A spur pinion sits on the upright shaft of a hydraulic motor and turns a slewing ring. It rests on a shoulder below, but nothing yet stops it from climbing off the top. Please design that stop.

Zero is the pinion's upper face, on the shaft's axis. The bore is 25 mm with a keyway whose floor lies 15.8 mm from the axis and which is 8 mm wide. The shaft ends 1 mm below zero and has an M8 thread in its end.

A turning flange passes 32 mm from the axis at this height, and a fixed cover lies 32 mm above. Spur teeth push hardly at all along the shaft, but the drive reverses all day, and the key must not work upward either. Oily, enclosed, 40 a year.

The shaft ends 1 mm short of the pinion's face, so a flat disc under a screw presses on the pinion and not on the shaft. No step or spigot is needed.

The disc must cover the bore and the keyway. The keyway's corners lie 16.3 mm from the axis, so a diameter of 36 mm covers them by 1.7 mm and traps the key as well. At a radius of 18 mm it also stays 14 mm clear of the turning flange. The centre hole is 9 mm, for M8.

It is cut by laser from 4 mm S235, tumbled to take off the burr that would tilt it, and blackened, which is protection enough in an oily housing.

The model, in build123d:

```python
"""Pinion retainer."""

from functools import cache
from math import atan2, cos, degrees, dist, radians, sin, tan
from build123d import *

UP = (0, 0, 1)
CLEAR = {3: 3.4, 4: 4.5, 5: 5.5, 6: 6.6, 8: 9.0, 10: 11.0, 12: 13.5}  # ISO 273 medium
RETAINER_D = 36
RETAINER_T = 4


def polar(r, angle, origin=(0, 0)):
    return (origin[0] + r * cos(radians(angle)), origin[1] + r * sin(radians(angle)))


def heading(a, b):
    return degrees(atan2(b[1] - a[1], b[0] - a[0]))


def turn_at(a, b, c):
    """Degrees that the way a, b, c turns to the left at b."""
    return (heading(b, c) - heading(a, b) + 180) % 360 - 180


def banded(runs):
    """A face bounded by straight runs, with a tangent arc from each to the next."""
    with BuildSketch() as sketch:
        with BuildLine():
            for (start, end), (following, _) in zip(runs, runs[1:] + runs[:1]):
                Line(start, end)
                if dist(end, following) > 1e-6:
                    TangentArc(end, following, tangent=Vector(end) - Vector(start))
        make_face()
    return sketch.sketch


def rounded(corners):
    """A polygon of corners (x, y) or (x, y, radius)."""
    ring = list(zip(corners[-1:] + corners[:-1], corners, corners[1:] + corners[:1]))
    back = [b[2] * tan(radians(abs(turn_at(a, b, c))) / 2) if len(b) > 2 else 0 for a, b, c in ring]
    return banded([(polar(t, heading(b, c), b), polar(u, heading(c, b), c)) for (_, b, c), t, u in zip(ring, back, back[1:] + back[:1])])


def half_section(corners):
    """Corners (r, z), to be revolved about z."""
    return Plane.XZ * rounded(corners)


def hole_section(b):
    """Mouth, wall, the tap's run-out and the drill's point."""
    r, core, floor = b.d / 2, (b.d - b.pitch) / 2, b.depth + 2 * b.pitch
    mouth = [(0, 0), (b.sink / 2, 0), (r, b.sink / 2 - r)] if b.sink else [(0, 0), (r, 0)]
    runout = [(core, b.depth), (core, floor)] if b.pitch else []
    return mouth + [(r, b.depth)] + (runout + [(0, floor + core / tan(radians(59)))] if b.blind else [(0, b.depth)])


@cache
def hole_shape(b):
    return Solid.revolve(half_section(hole_section(b)).face(), 360, Axis.Z)


def drill(bores):
    """Cuts jig holes into the part that is being built."""
    if bores:
        add([hole_shape(b._replace(at=0, along=0)).moved(Location(Plane(b.at, z_dir=b.along))) for b in bores], mode=Mode.SUBTRACT)


def pierce(points, d):
    """Round holes in the sketch that is being built."""
    with Locations(*points):
        Circle(d / 2, mode=Mode.SUBTRACT)


def plate(outline, t, bores=()):
    with BuildPart() as part:
        extrude(outline, t, dir=UP)
        drill(bores)
    return part.part


with BuildSketch() as outline:
    Circle(RETAINER_D / 2)
    pierce([(0, 0)], CLEAR[8])

result = plate(outline.sketch, RETAINER_T)
```
